- Guards a bundle of four leads, about 30 mm thick, along a swinging robot rod.
- Datum: the rod's lower pivot and its flat face, which is 52 mm wide.
- Eight posts, up to 20 mm across, end 42 mm off the face. They are tapped M6, 32 mm either side of the centre line, at heights of 160, 250, 965 and 1,055 mm.
- Two cable clamps, each 68 mm wide with M6 nuts 27 mm either side of its middle, must hold the bundle near the ends. They are fitted before the cover goes on.
- The leads need cover from 150 to 1,050 mm. Beyond that they hang in free loops that flex with every stroke.
- Loads: the leads' weight and pull, and knocks.
- Paper dust; 400 a year.

Folded sheet suits a long, light guard at this volume. It is 2 mm DC01, cut by laser, folded and painted.

The cover is a channel that runs from 140 to 1,075 mm. Its sides reach to 3 mm short of the rod, so they hide the leads without rubbing on the casting. Only the ends need width: posts and clamps stand there, so the web is 90 mm wide between its bends. Between them just the bundle runs, and the web narrows to 50 mm. Each side is folded as three separate leaves, since one fold can't follow the step in width.

Each clamp sits between two pairs of posts, at 205 and 1,010 mm, where the cover is best held against the loops' pull. It is screwed on through the web, so cover and leads go on together. Rows of 5 mm holes beside the clamps take cable ties.

At both ends a 14 mm lip flares outwards by 30°, so the moving loops don't bend over the web's cut edge.

The model, in build123d:

```python
"""Rod cable cover.

The origin is level with the rod's lower pivot, on the web's outer face, 44 mm off the rod's face.
y points down the rod, so heights are negative, and z points towards the rod.
"""

import math
from collections import namedtuple
from types import SimpleNamespace as Sizes
from build123d import *

LEAD_IN = 1
CLEARANCE = {3: 3.4, 4: 4.5, 5: 5.5, 6: 6.6, 8: 9, 10: 11, 12: 13.5, 16: 17.5, 20: 22}  # ISO 273
Eye = namedtuple("Eye", "u v r")
COVER_THICK = 2
COVER_SCREW = 6
COVER_LIP = (14, -30)  # length and angle of the flare where a loop leaves a cover
ROD_COVER_FROM, ROD_COVER_TO = 140, 1075
TIE_HOLE, TIE_PITCH = 5, 12
CABLE_CLAMP = Sizes(bore=30, centre=20, foot=12, screws=[(0, -27), (0, 27)])


def sketch(outline, plane=Plane.XY, inset=0):
    """A face of straights and tangent arcs, drawn in by inset."""
    wrap = [node.r if isinstance(node, Eye) else 0 for node in outline]
    if len(outline) == 1:
        return plane * Face(Wire.make_circle(wrap[0] - inset, Plane((*outline[0][:2], 0))))
    spots = [Vector(node[0], node[1]) for node in outline]
    runs = [b - a for a, b in zip(spots, spots[1:] + spots[:1])]
    headings = [math.atan2(run.Y, run.X) + math.asin((a - b) / run.length) for run, a, b in zip(runs, wrap, wrap[1:] + wrap[:1])]
    corners = []
    for k, node in enumerate(outline):
        turn = (headings[k] - headings[k - 1]) % math.tau
        if wrap[k]:
            centre, radius = spots[k], wrap[k] - inset
        else:
            turn -= math.tau * (turn > math.pi)
            radius = math.copysign(max(node[2] - inset * math.copysign(1, turn), node[2] / 2), turn) if node[2] else 0
            middle = headings[k - 1] + turn / 2
            centre = spots[k] - Vector(math.sin(middle), -math.cos(middle)) * ((radius + inset) / math.cos(turn / 2))
        corners.append([centre + Vector(math.sin(a), -math.cos(a)) * radius for a in (headings[k - 1] + turn * share for share in (0, 0.5, 1))])
    edges = []
    for corner, following in zip(corners, corners[1:] + corners[:1]):
        if (corner[2] - corner[0]).length > 1e-6:
            edges.append(Edge.make_three_point_arc(*corner))
        edges.append(Edge.make_line(corner[2], following[0]))
    return plane * Face(Wire(edges))


def disc(d, u=0, v=0):
    return [Eye(u, v, d / 2)]


def corners_of(profile):
    """The half section of a round piece, from (diameter, z) corners; a third number chamfers that corner."""
    spots, points = [Vector(p[0] / 2, 0, p[1]) for p in profile], []
    for k, corner in enumerate(profile):
        beside = (spots[k - 1], spots[(k + 1) % len(spots)])
        points += [spots[k] + (other - spots[k]).normalized() * corner[2] for other in beside] if len(corner) > 2 else [spots[k]]
    return points


def section(profile):
    return Face(Wire.make_polygon(corners_of(profile)))


def spun(profile):
    return Solid.revolve(section(profile), 360, Axis.Z)


def spots_on(place, points):
    return [place * Pos(u, v, 0) for u, v in points]


Seat = namedtuple("Seat", "place d deep cast fit lead_in", defaults=(False, True))  # a round face or bore; cast: the hole that is there before


def room_of(cut):
    """What a seat or a hole takes away."""
    if isinstance(cut, Seat):
        mouth = [(cut.d, -LEAD_IN), (cut.d + 2 * LEAD_IN, 0)] if cut.fit and cut.lead_in else [(cut.d, 0)]
        return spun([(0, -cut.deep), (cut.d, -cut.deep), *mouth, (0, 0)]).moved(cut.place)
    mouth = [(cut.d, 0)]
    if cut.tap:
        mouth = [(cut.d, -cut.thread), (cut.tap, -cut.thread), (cut.tap, 0.3)]
    if cut.ream:
        mouth = [(cut.ream, -cut.deep), (cut.ream, 0)]
    if cut.sink:
        mouth = [(cut.d, (cut.d - cut.sink) / 2), (cut.sink, 0)]
    point = 0 if cut.flat else cut.d / 2 / math.tan(math.radians(59))
    return spun([(0, -cut.deep - point), (cut.d, -cut.deep), *mouth, (0, mouth[-1][1])]).moved(cut.place)


def take(*solids):
    add(list(solids), mode=Mode.SUBTRACT)


def machine(cuts):
    if cuts:
        take(*map(room_of, cuts))


ROD_COVER_SCREWS = [(u, -v) for u in (-32, 32) for v in (ROD_COVER_FROM + 20, ROD_COVER_FROM + 110, ROD_COVER_TO - 110, ROD_COVER_TO - 20)]
Sheet = namedtuple("Sheet", "thick outline cutouts holes folds", defaults=((), (), ()))
Fold = namedtuple("Fold", "a b angle leaf")


def fold(a, b, long, angle=90, before=0, after=0):
    wide = math.dist(a, b)
    return Fold(a, b, angle, [(0, 0), (wide, 0), (wide + after, long), (-before, long)])


def screw_holes(points, size):
    return [disc(CLEARANCE[size], u, v) for u, v in points]


ROD_COVER_CLAMPS = [Pos(0, -v) * Rot(0, 0, 90) for v in (ROD_COVER_FROM + 65, ROD_COVER_TO - 65)]


def cover_holes(screws, clamps):
    return screw_holes(screws + [tuple(p.position)[:2] for clamp in clamps for p in spots_on(clamp, CABLE_CLAMP.screws)], COVER_SCREW)


def tie_holes(*levels):
    """Rows of four, for cable ties."""
    return [disc(TIE_HOLE, (k - 1.5) * TIE_PITCH, v) for v in levels for k in range(4)]


def rod_cover():
    """A channel, wider at both ends round its posts."""
    a, d = -ROD_COVER_TO, -ROD_COVER_FROM
    b, c = a + 130, d - 130
    right = [(45, a), (45, b), (25, b + 20), (25, c - 20), (45, c), (45, d)]
    rim = right + [(-u, v) for u, v in reversed(right)]
    lips = [fold((-41, a), (41, a), *COVER_LIP), fold((41, d), (-41, d), *COVER_LIP)]
    return Sheet(COVER_THICK, [(u, v, 0) for u, v in rim], cover_holes(ROD_COVER_SCREWS, ROD_COVER_CLAMPS) + tie_holes(a + 88, d - 88), folds=lips + [fold(p, q, 37) for p, q in zip(rim[::2], rim[1::2])])


ROD_CABLE_COVER = rod_cover()
piece = ROD_CABLE_COVER

inner, outer = piece.thick, 2 * piece.thick
with BuildPart() as part:
    extrude(sketch(piece.outline), piece.thick, dir=(0, 0, 1))
    for bend in piece.folds:
        along = (Vector(bend.b) - Vector(bend.a)).normalized()
        out, hinge = along.cross(Vector(0, 0, 1)), Axis((*bend.a, outer), -along) if bend.angle > 0 else Axis((*bend.a, -inner), along)
        revolve(Face(Wire.make_polygon([(*bend.a, 0), (*bend.b, 0), (*bend.b, outer - inner), (*bend.a, outer - inner)])), hinge, abs(bend.angle))
        leaf = Face(Wire.make_polygon([Vector(bend.a) + along * u + out * v for u, v in bend.leaf]))
        add(Solid.extrude(leaf, (0, 0, piece.thick)).rotate(hinge, abs(bend.angle)))
    for cutout in piece.cutouts:
        extrude(sketch(cutout), piece.thick, dir=(0, 0, 1), mode=Mode.SUBTRACT)
    machine(piece.holes)

result = part.part
```
